Two rubber rollers stretch film, and a hinged gate closes over them. The gate has a top and a bottom plate of 4.8 mm steel, with 520.5 mm between them. Design the cover that joins the two plates and keeps fingers out from behind.

Datum: the hinge axis, which is vertical; x runs to the free end, y outward.
- Rollers, 75 mm across: axes at (124, −33) and (243, −65).
- Entry idler, 32 mm across, carried by the plates: axis at (289, −111). Film runs in round its inner side and turns it, so leave a gap between it and the cover, but of no more than 6 to 7 mm.
- Plates: their outer edge is straight at y = 19 and runs to x = 332.

Film pushes an idler between the rollers outward with up to 460 N. Each plate has its own latch and takes half, but both must swing as one when an operator pulls either. 300 a year, indoors.

The plates carry the film's force to their own latches, so the cover has to guard and to keep them in line. A sheet of 1.9 mm DC01 is enough, folded twice and welded between the plates.

Its outer wall is 210 mm wide, from x = 84 to 294, and overlaps both rollers. It stands 3 mm inside the plates' edge, which leaves a ledge for the weld, and clears the nearer roller by almost 10 mm.

At the free end a flange 105 mm deep closes the side. It stops 6 mm short of the entry idler, so the idler turns freely and a finger stays out. At the hinge end an 18 mm flange stiffens what would be a free edge half a metre long. With both flanges the section is a channel, which ties the two plates together when one of them is pulled.

The model, in CadQuery:

```python
"""Gate. Covers both stretch rollers from the rear. The hinge axis stands at GATE_AT, and z = 0 is the lower plate's upper face"""

from math import cos, radians, sin
import cadquery as cq

T19 = 1.9
T5 = 4.76
BEND_R = 2
SOLE_Z = 58
HEAD_Z = 598
GATE_AT = (-224, 373)
GATE_IDLERS = [(310, -21), (190, -21)]  # radius and angle of the entry and the middle idler; the film wraps each roller by 157 degrees
GATE_R = 19
GATE_X = (-140, 70)
NIP_GAP = 6
IDLER_D = 32
ARM_FOOT = SOLE_Z + 5  # underside of the gate's lower plate
SHAFT_Z = (ARM_FOOT + T5, HEAD_Z - 5 - T5)


def polar(r, angle, at=(0, 0)):
    return at[0] + r * cos(radians(angle)), at[1] + r * sin(radians(angle))


ENTRY_AT = polar(*GATE_IDLERS[0], GATE_AT)

GATE_REAR = GATE_AT[1] + GATE_R

(x0, x1), rear = GATE_X, GATE_REAR - 3
front = ENTRY_AT[1] + IDLER_D / 2 + NIP_GAP
outer_r = BEND_R + T19

result = (
    cq.Workplane("XY")
    .moveTo(x1, front)
    .lineTo(x1, rear - outer_r)
    .tangentArcPoint((x1 - outer_r, rear), relative=False)
    .lineTo(x0 + outer_r, rear)
    .tangentArcPoint((x0, rear - outer_r), relative=False)
    .lineTo(x0, rear - 18)
    .lineTo(x0 + T19, rear - 18)
    .lineTo(x0 + T19, rear - outer_r)
    .tangentArcPoint((x0 + outer_r, rear - T19), relative=False)
    .lineTo(x1 - outer_r, rear - T19)
    .tangentArcPoint((x1 - T19, rear - outer_r), relative=False)
    .lineTo(x1 - T19, front)
    .close()
    .extrude(SHAFT_Z[1] - SHAFT_Z[0])
)
```
